The worm shaft takes 0.84 N m at 1,370 rpm, and 1.8 N m in a stall, from a motor shaft 9 mm across with a 3 mm key. It drives a bronze wheel of 25 teeth, module 1.5 and 20° pressure angle, cut for a one-start right-hand worm of 18 mm pitch diameter. Measured from the mesh toward the motor, a bearing of 15 mm bore and 7 mm width starts at 16 mm, a 15 mm lip seal lies at 25 to 30 mm, and the motor shaft's tip is at 32.5 mm with the motor's face at 52.5 mm. On the other side a bearing of 12 mm bore and 8 mm width starts at 16 mm. The wheel pushes along the shaft with 490 N, or 1.2 kN in a stall, either way. The shaft is fitted through a 28 mm bore and runs in grease; 1,500 a year.

Sliding on bronze at motor speed asks for hard, smooth flanks. The shaft is turned from 16MnCr5, case-hardened, ground on its journals and polished on its thread. The seal's lip then runs on hard steel too.

The thread is 20 mm long and 21 mm across, with a 14.25 mm root. The necks beside it are 14 mm, just under the root, so the threading tool runs out freely. The smaller bearing rests on its neck's end; the larger one needs a collar, 18 mm across.

The motor end is hollow, 9.02 mm across and 20 mm deep, so no coupling is needed. A 3 mm relief at the bottom lets the keyway tool run out. It leaves a wall of 1.4 mm, where 1.8 N m makes only about 5 MPa of shear. The end tapers to 13 mm over 3 mm to open the seal's lip as the shaft goes in.

The part in FreeCAD (millimetres):

```python
"""Worm."""

import FreeCAD as App
import Part
from FreeCAD import Vector
from math import pi, radians, tan

SEAT_K5 = 0.01  # a turning inner ring's journal, over its bore
LEAD_IN = 0.5
RELIEF_W = 3
MODULE = 1.5
PRESSURE = 20
WORM_PD = 18
BACKLASH = 0.12
WORM_LEAD = pi * MODULE
WORM_D, WORM_ROOT = WORM_PD + 2 * MODULE, WORM_PD - 2.5 * MODULE
WORM_THREAD_L = 20
WORM_NECK = 14
WORM_SHOULDER = 16  # both bearings stand this far from the mesh
WORM_COLLAR_D, WORM_COLLAR_W = 18, 1.5
WORM_END = 49.5
WORM_BORE_L = 20
SEAL_LEAD_D, SEAL_LEAD_L = 13, 3  # the cone that opens the seal's lip, to ISO 6194
KEYWAY_PLAY = 0.05  # the motor's key slides in, DIN 6885 D10
FAR_BEARING = (12, 28, 8, 17.1)  # 6001
NEAR_BEARING = (15, 28, 7, 19.2)  # 6902
SHAFT_D = 9
SHAFT_KEY = (3, 3, 14)
SHAFT_KEY_TOP = 5.7


def outline(corners):
    """The points of a turned half section, from corners (diameter, z) or (diameter, z, chamfer)."""
    spots = [Vector(c[0] / 2, 0, c[1]) for c in corners]
    points = []
    for k, corner in enumerate(corners):
        if len(corner) == 2:
            points.append(spots[k])
        else:
            for other in (spots[k - 1], spots[(k + 1) % len(spots)]):
                points.append(spots[k] + (other - spots[k]).normalize() * corner[2])
    return points


def half_section(corners):
    points = outline(corners)
    return Part.makePolygon(points + points[:1])


def groove_width(at_pitch, depth, flank):
    return at_pitch - 2 * depth * tan(radians(flank))


def thread_groove(pitch_d, floor_d, open_d, width, flank, lead, start, end):
    """The turns of a right-hand groove from start to end along z; it crosses +x at every whole lead."""
    edges = [(d, groove_width(width, side * abs(d - pitch_d) / 2, flank) / 2) for d, side in ((floor_d, 1), (open_d, -1))]
    section = half_section([(d, w) for d, w in edges] + [(d, -w) for d, w in edges[::-1]])
    helix = Part.Wire(Part.makeLongHelix(lead, end - start, pitch_d / 2, 0).Edges)
    groove = helix.makePipeShell([section], True, True)
    if groove.Volume < 0:
        groove.reverse()
    groove.rotate(Vector(0, 0, 0), Vector(0, 0, 1), 360 * start / lead)
    groove.translate(Vector(0, 0, start))
    return groove


def worm_section():
    """Along z toward the motor, from the mesh."""
    far, near, half = FAR_BEARING[0] + SEAT_K5, NEAR_BEARING[0] + SEAT_K5, WORM_THREAD_L / 2
    tip, floor, collar = -WORM_SHOULDER - FAR_BEARING[2] - LEAD_IN, WORM_END - WORM_BORE_L, WORM_SHOULDER - WORM_COLLAR_W
    room = 2 * SHAFT_KEY_TOP + 0.8
    return [(0, tip), (far, tip, LEAD_IN), (far, -WORM_SHOULDER), (WORM_NECK, -WORM_SHOULDER), (WORM_NECK, -half), (WORM_D, -half, 2), (WORM_D, half, 2), (WORM_NECK, half),
            (WORM_NECK, collar), (WORM_COLLAR_D, collar), (WORM_COLLAR_D, WORM_SHOULDER), (near, WORM_SHOULDER), (near, WORM_END - SEAL_LEAD_L), (SEAL_LEAD_D, WORM_END),
            (SHAFT_D + 0.02, WORM_END, LEAD_IN), (SHAFT_D + 0.02, floor + RELIEF_W), (room, floor + RELIEF_W), (room, floor), (SHAFT_D, floor), (0, floor - 1.6)]


profile = Part.Face(half_section(worm_section())).rotated(Vector(0, 0, 0), Vector(0, 0, 1), 180)
worm = profile.revolve(Vector(0, 0, 0), Vector(0, 0, 1), 360)

# the groove runs out over the necks at both ends, clear of the collar
worm = worm.cut(thread_groove(WORM_PD, WORM_ROOT, WORM_D + 0.4, WORM_LEAD / 2 + BACKLASH / 2, PRESSURE, WORM_LEAD, -3 * WORM_LEAD, 2.5 * WORM_LEAD))

key_w, key_l = SHAFT_KEY[0] + KEYWAY_PLAY, WORM_BORE_L - RELIEF_W
worm = worm.cut(Part.makeBox(SHAFT_KEY_TOP + 0.2, key_w, key_l, Vector(0, -key_w / 2, WORM_END - key_l)))

result = worm
Part.show(result)
```
